On the front of a hand-closed breaker, a plate has to stop the handle at both ends of its 60° swing and frame the trip button and the contact flag. It lies on a thin front plate, with only 3.5 mm to the handle's hub; from the handle's axis, two M5 screws sit 26 below and 87 above, the button, 37 wide and 26 high, slides through 40 above, and the flag shows through a 28 wide opening from 64 to 78 above. The handle turns a 14 mm sleeve with a 5 mm cross pin, 24 long, whose middle line lies 1 ahead of the front plate; the pin is upright at rest, turns clockwise as seen from the front, and brings 220 N at a 58 mm radius against the stop. We need 400 a year for indoor cells.

The stop decides this plate. Two fan-shaped openings beside the 14.2 mm centre hole let the cross pin turn 60° and no further. Each outer edge is an arc of 12.8 mm radius about the axis, as the pin's corners sweep up to √(12² + 2.5²) = 12.26. Three straight edges in place of each arc would come within 12.19 mm of the axis and could jam the pin on the way, for its end chamfers win back less than its length may vary. The pin turns in the front plate's matching openings too, so I have asked that plate's designer for the same arcs of 12.8 mm radius there. The pin's ends bear from about 7 to 11 mm out, so the hand's torque puts 220 x 58 / (2 x 9) = 710 N on each. That force meets the edge along a line, so I use S355, which dents less than mild steel.

The plate is 3 mm thick. The pin's widest part, 1 mm ahead of the front plate, then falls within this plate's edge, and 0.5 remains to the handle's hub.

The button's opening is 37.6 x 26.6, or 0.3 clear all round, and the window matches the one behind it. All openings are laser cut in one setting, so stops, button and screws keep their places to each other. The plate stays flat, 58 x 141, and is tumbled and painted.

CAD program (OpenSCAD, mm):

```openscad
// Face plate. Its origin is on the handle's axis, in the front face; x runs to the rear.
// The Z constants are heights in the breaker, where the handle's axis lies at 222.

$fn = 96;

SHEET = 3;
SHAFT_Z = 222;
SHAFT_D = 14;
HANDLE_SWING = 60;
HANDLE_STOP_D = 5;
HANDLE_STOP_L = 24;
FACE_W = 58;
FACE_Z = [181, 322];
FACE_SCREW_Z = [196, 309];
WINDOW = [-14, 14, 286, 300];
BUTTON_W = 37;
BUTTON_H = 26;
BUTTON_Z = 262;

function polar(radius, degrees, origin = [0, 0]) =
    origin + radius * [cos(degrees), sin(degrees)];

module rect(u0, u1, v0, v1, radius) {
    translate([u0 + radius, v0 + radius])
        offset(r = radius)
            square([u1 - u0 - 2 * radius, v1 - v0 - 2 * radius]);
}

// The room that a radial pin sweeps from one angle to another.
// Its outer edge is an arc about the axis, so that the pin's corners pass it.
module pin_sweep(d, start, end, reach) {
    intersection() {
        circle(r = reach);
        polygon([
            polar(d / 2, start - 90),
            polar(2 * reach, start, polar(d / 2, start - 90)),
            polar(2 * reach, end, polar(d / 2, end + 90)),
            polar(d / 2, end + 90)
        ]);
    }
}

module front_openings() {
    rect(WINDOW[0], WINDOW[1], WINDOW[2] - SHAFT_Z, WINDOW[3] - SHAFT_Z, 2);
    translate([0, BUTTON_Z - SHAFT_Z])
        rect(-(BUTTON_W + 0.6) / 2, (BUTTON_W + 0.6) / 2,
             -(BUTTON_H + 0.6) / 2, (BUTTON_H + 0.6) / 2, 2.3);
    for (z = FACE_SCREW_Z)
        translate([0, z - SHAFT_Z])
            circle(d = 5.5);
    for (way = [-90, 90])
        pin_sweep(HANDLE_STOP_D, way, way + HANDLE_SWING, HANDLE_STOP_L / 2 + 0.8);  // the handle's stops
}

// The profile lies in (y, z) and is extruded along x.
rotate([90, 0, 90])
    linear_extrude(SHEET)
        difference() {
            rect(-FACE_W / 2, FACE_W / 2, FACE_Z[0] - SHAFT_Z, FACE_Z[1] - SHAFT_Z, 3);
            front_openings();
            circle(d = SHAFT_D + 0.2);
        }
```
